- Upright half of the foot by which a support arm is bolted to its carriage.
- Datum: the carriage's front face, its top edge and the arm's middle.
- The carriage has four M16 threads, 24 deep, in that face: ±102 from the middle, 21 and 102 below the top edge.
- Two upright arm cheeks, 30 thick, stand on the outside at ±68. They run from 132 below the top edge to above it.
- A second foot plate, 30 thick and 240 wide, lies on the carriage's top and ends at the datum face.
- The arm carries 29.4 kN, 177 in front of that face. Assume the other plate's screws don't help.
- 48 a year, for indoor use.

With 29.4 kN at 177 mm the arm tilts about this plate's lower edge with 5.2 kN m. The screws sit 30 and 111 mm above that edge, so the upper two pull with about 22 kN each.

The cheeks' outer faces are 19 mm from the screws. That keeps the plate's bending small: 22 kN × 19 mm over 60 mm of width is 46 MPa at 30 mm thick. It also leaves 7 mm between a screw head and the cheek for the weld.

The plate is 240 wide and 162 high. It rises 30 mm past the carriage's top, so the other foot plate butts against its back and the two form a rigid corner. It is plasma-cut from S355; the four 17.5 mm holes are drilled after welding, to match the carriage.

CAD program (OpenSCAD, mm):

```openscad
// Arm face plate.
//
// x runs across from the arm's middle and y up from the floor, so the carriage's top edge is at y = 680.
// z = 0 is the middle of the plate's thickness, 15 in front of the carriage's face.

$fn = 96;

CARRIAGE_TOP = 680;
ARM_T = 30;
ARM_FOOT_L = 240;
ARM_FOOT_Z = 548;
ARM_FACE_BOLT_Y = 102;
ARM_FACE_BOLT_Z = [578, 659];
CLEARANCE_M16 = 17.5;
SIDES = [1, -1];

ARM_FACE_POINTS = [for (s = SIDES, z = ARM_FACE_BOLT_Z) [s * ARM_FACE_BOLT_Y, z]];

module holes(diameter, points) {
    for (p = points)
        translate(p)
            circle(d = diameter);
}

module span(x0, x1, y0, y1) {
    translate([min(x0, x1), min(y0, y1)])
        square([abs(x1 - x0), abs(y1 - y0)]);
}

module arm_face_plate() {
    linear_extrude(height = ARM_T, center = true)
        difference() {
            span(-ARM_FOOT_L / 2, ARM_FOOT_L / 2, ARM_FOOT_Z, CARRIAGE_TOP + ARM_T);
            holes(CLEARANCE_M16, ARM_FACE_POINTS);
        }
}

arm_face_plate();
```
